Two ball bearings carry each stub axle of a small field robot. Something must hold their inner rings apart, so that a screw in the axle's end can clamp the whole stack against a collar.

Sizes are from the inboard bearing's inner face, along the axle:

- bearings: 6205, 25 x 52 x 15 mm, at 0 to 15 and 41 to 56;
- their outer rings are held by a shoulder at 0 and a circlip at 56;
- axle: 25 mm throughout;
- clamping force: up to 15 kN;
- the piece turns with the inner rings and must not touch the outer ones or the balls' cage;
- greased and sealed surroundings;
- 200 a year.

Length is what matters here: 41 - 15 = 26 mm. If the spacer is too long, the clamped inner rings push the outer ones against shoulder and circlip and load the balls sideways. So it is parted off and then faced to length, both ends square to the bore.

Free-cutting steel suits a plain turned ring, and zinc plating protects it in storage. The bore is 25.2 mm, to slide over the axle without play that matters. The outside is 31 mm, which stays on the inner rings and clear of the cage.

Both ends have 0.3 mm chamfers, so that no burr lifts a ring. They leave an end face of 203 mm², but the bearings' inner rings are themselves rounded by about 1 mm at the bore, and touch it only from 27 to 30.4 mm across. 15 kN presses those 153 mm² with 98 MPa, still far below the steel's yield.

The model, in build123d:

```python
"""Axle spacer. z = 0 is its inboard end, 15 mm from the inboard bearing's inner face; AXLE_BEARING_Z counts from a point 8 mm outboard of that face."""

from build123d import *

AXLE_D = 25
AXLE_COLLAR = 32
AXLE_BEARING = (25, 52, 15)
AXLE_BEARING_Z = (-8, 33)


def outline(points, plane=Plane.XY):
    """A sketch through points (u, v); a third number rounds that corner, a negative one chamfers it."""
    with BuildSketch(plane) as sketch:
        turn = sum(a[0] * b[1] - b[0] * a[1] for a, b in zip(points, [*points[1:], points[0]]))
        Polygon(*[p[:2] for p in (points if turn > 0 else points[::-1])], align=None)
        for u, v, size in (p for p in points if len(p) == 3):
            corner = sketch.vertices().sort_by_distance((u, v, 0))[0]
            if size > 0:
                fillet(corner, size)
            else:
                chamfer(corner, -size)
    return sketch.sketch


def turn(profile, mode=Mode.ADD):
    """Revolves a half section of (diameter, z) points about z."""
    revolve(outline([(p[0] / 2, *p[1:]) for p in profile], Plane.XZ), Axis.Z, mode=mode)


def tube_profile(bore, outside, length):
    return [(bore, 0, -0.3), (outside, 0, -0.3), (outside, length, -0.3), (bore, length, -0.3)]


AXLE_SPACER = tube_profile(AXLE_D + 0.2, AXLE_COLLAR - 1, AXLE_BEARING_Z[1] - AXLE_BEARING_Z[0] - AXLE_BEARING[2])

with BuildPart() as spacer:
    turn(AXLE_SPACER)

result = spacer.part
```
